An ejector blows its exhaust into a duct that crosses a vacuum chamber. This seal joins the two. Datum: the middle outlet's axis.
- Ejector: a flat end face, 80 mm wide, from 10.5 mm below the axis to 11.5 mm above. Three outlet tubes of 16 mm, 19.5 mm apart, stick out of it and into the duct.
- Duct: 60 x 20 mm outside, 1.5 mm wall, square-cut end, 4.2 mm from the face. It can lie 1 mm off sideways and 0.5 mm up or down.
- The chamber outside reaches -70 kPa, with the duct near atmospheric pressure. A leak costs suction.
- Floor ribs lie 11.5 mm below the axis.
- The seal must stay in place by itself while the duct is pushed on.
- 300 a year.

The duct is loose and its sawn end bears on only 1.5 mm of wall, so the seal must be soft enough to let that edge sink in. Firm closed-cell EPDM sponge does this and lets no air through its body.

It is 6 mm thick and squeezed to 4.2 mm, which takes up errors in the duct's length.

The outline, 68 x 22 mm, reaches 4 mm past the duct at the sides and 1 mm above and below. With the duct 0.5 mm low its edge still lands on sponge, and the seal clears the ribs by 0.5 mm.

Three holes of 15.5 mm stretch over the 16 mm tubes. The seal grips them and hangs there during assembly, and it closes the joint round each tube as well.

The shape has no fine detail, so it is cut from sheet without a die.

CAD program (FreeCAD, mm):

```python
"""Outlet gasket. It hangs on the ejector's outlet tubes, against its end face."""

import FreeCAD as App
import Part
from FreeCAD import Vector

CHAINS, CHAIN_PITCH = 3, 19.5
BLOCK_TOP = 11.5
BLOCK_BOTTOM = -10.5
BLOCK_H = BLOCK_TOP - BLOCK_BOTTOM
DUCT_R = 3
DUCT_GASKET_T = 6
OUTLET_GASKET_W, OUTLET_GASKET_HOLE = 68, 15.5  # it grips the tubes

gasket = Part.makeBox(OUTLET_GASKET_W, BLOCK_H, DUCT_GASKET_T,
                      Vector(-OUTLET_GASKET_W / 2, -BLOCK_H / 2, 0))
corners = [e for e in gasket.Edges if e.BoundBox.ZLength > DUCT_GASKET_T / 2]
gasket = gasket.makeFillet(DUCT_R, corners)

for i in range(CHAINS):
    x = (i - (CHAINS - 1) / 2) * CHAIN_PITCH
    gasket = gasket.cut(Part.makeCylinder(OUTLET_GASKET_HOLE / 2, DUCT_GASKET_T + 2, Vector(x, 0, -1)))

result = gasket
Part.show(result)
```
